We need a weight in the tail of a warehouse robot, to hold its rear caster on the floor when it brakes. It must weigh at least 4.5 kg and fit a pocket in the underside of an aluminium chassis casting.

Take the pocket's front right corner, at its ceiling, as the datum; measure to the left, then to the rear. The ceiling's outline runs through (0, 0), (0, 91), (81, 87), (131, 51), (204, 20) and (204, 0) mm, with corners of about 10 mm radius. The walls open downward by 2°. The pocket is 60 mm deep and open at the bottom, and nothing may hang below its mouth.

The ceiling is 10 mm thick at two 9 mm through holes, at (42, 53) and (96, 29), which a tool reaches from above. Floors are sometimes wet. 50,000 a year.

The pocket holds about 0.8 litres, so 4.5 kg calls for iron; aluminium would give about 2 kg. Grey iron cast in sand is the cheapest way to such a lump, and nothing on it needs close tolerances.

The block follows the pocket's outline with 2 mm of air all round and has the same 2° of draft, so it goes in as cast. It is 58 mm high and ends 2 mm inside the mouth. Its mean section of about 12,600 mm² gives 12,600 × 58 × 7.2 g/cm³ = 5.3 kg.

It hangs from the ceiling on two M8 screws put in from above. Their threads are blind and 18 mm deep, so the underside stays closed to floor water. The top edge is rounded by 3 mm. Paint keeps rust off.

The model, in build123d:

```python
"""Ballast, as it hangs in the robot: x to the right, y to the front, z up. The brief's datum lies at (-20, -347, 74)."""

import math
from build123d import *

DRAFT = 2  # castings
BALLAST, BALLAST_Z = [(-22, -349), (-22, -436), (-100, -432), (-150, -396), (-222, -366), (-222, -349)], (16, 74)
BALLAST_BOLTS = [(-62, -400), (-116, -376)]


def tan(degrees):
    return math.tan(math.radians(degrees))


def outline(points, radii=0, grow=0.0):
    """A polygon with rounded corners as a face, its edge moved outward by grow."""
    p = [Vector(*q) for q in points]
    radii = radii if isinstance(radii, (list, tuple)) else [radii] * len(p)
    if sum(a.cross(b).Z for a, b in zip(p, p[1:] + p[:1])) < 0:
        p, radii = p[::-1], radii[::-1]
    bends = []
    for before, corner, after, r in zip(p[-1:] + p[:-1], p, p[1:] + p[:1], radii):
        a, b = (corner - before).normalized(), (after - corner).normalized()
        turn = math.atan2(a.cross(b).Z, a.dot(b))
        out = Vector(a.Y + b.Y, -a.X - b.X).normalized()
        corner += out * (grow / math.cos(turn / 2))
        r = max(r + math.copysign(1, turn) * grow, 0.3) if r else 0
        leg, bulge = r * abs(math.tan(turn / 2)), math.copysign(r / math.cos(turn / 2) - r, turn)
        bends.append((corner - a * leg, corner - out * bulge, corner + b * leg))
    edges = []
    for bend, following in zip(bends, bends[1:] + bends[:1]):
        if (bend[2] - bend[0]).length > 1e-6:
            edges.append(Edge.make_three_point_arc(*bend))
        if (following[0] - bend[2]).length > 1e-6:
            edges.append(Edge.make_line(bend[2], following[0]))
    return Face(Wire(edges))


def pad(points, radii, root, tip, draft=DRAFT, grow=0.0):
    """A drafted extrusion along z: the outline holds at its tip and widens toward its root."""
    if not draft:
        return Solid.extrude(Pos(0, 0, root) * outline(points, radii, grow), (0, 0, tip - root))
    return Solid.make_loft([(Pos(0, 0, z) * outline(points, radii, grow + abs(z - tip) * tan(draft))).outer_wire() for z in sorted((root, tip))], ruled=True)


def section(profile, radii=0):
    """The half section (radius, z) of a round piece."""
    return Plane.XZ * outline(profile, radii)


def ring(profile, radii=0):
    return Solid.revolve(section(profile, radii), 360, Axis.Z)


PITCH = {3: 0.5, 4: 0.7, 5: 0.8, 6: 1, 8: 1.25, 10: 1.5, 12: 1.75, 20: 2.5}


def tapped(m, at, depth, way=(0, 0, -1)):
    """A blind thread, with its tap drill three pitches deeper."""
    core, deep = (m - PITCH[m]) / 2, depth + 3 * PITCH[m]
    return Plane(at, z_dir=way) * ring([(0, 0), (m / 2, 0), (m / 2, depth), (core, depth), (core, deep), (0, deep + core * tan(20))])


def ballast_casting():
    with BuildPart() as part:
        add(pad(BALLAST, 8, *BALLAST_Z))
        fillet(part.edges().group_by(Axis.Z)[-1], 3)
    return part.part


with BuildPart() as part:
    add(ballast_casting())
    add([tapped(8, (x, y, BALLAST_Z[1]), 18) for x, y in BALLAST_BOLTS], mode=Mode.SUBTRACT)

result = part.part
```
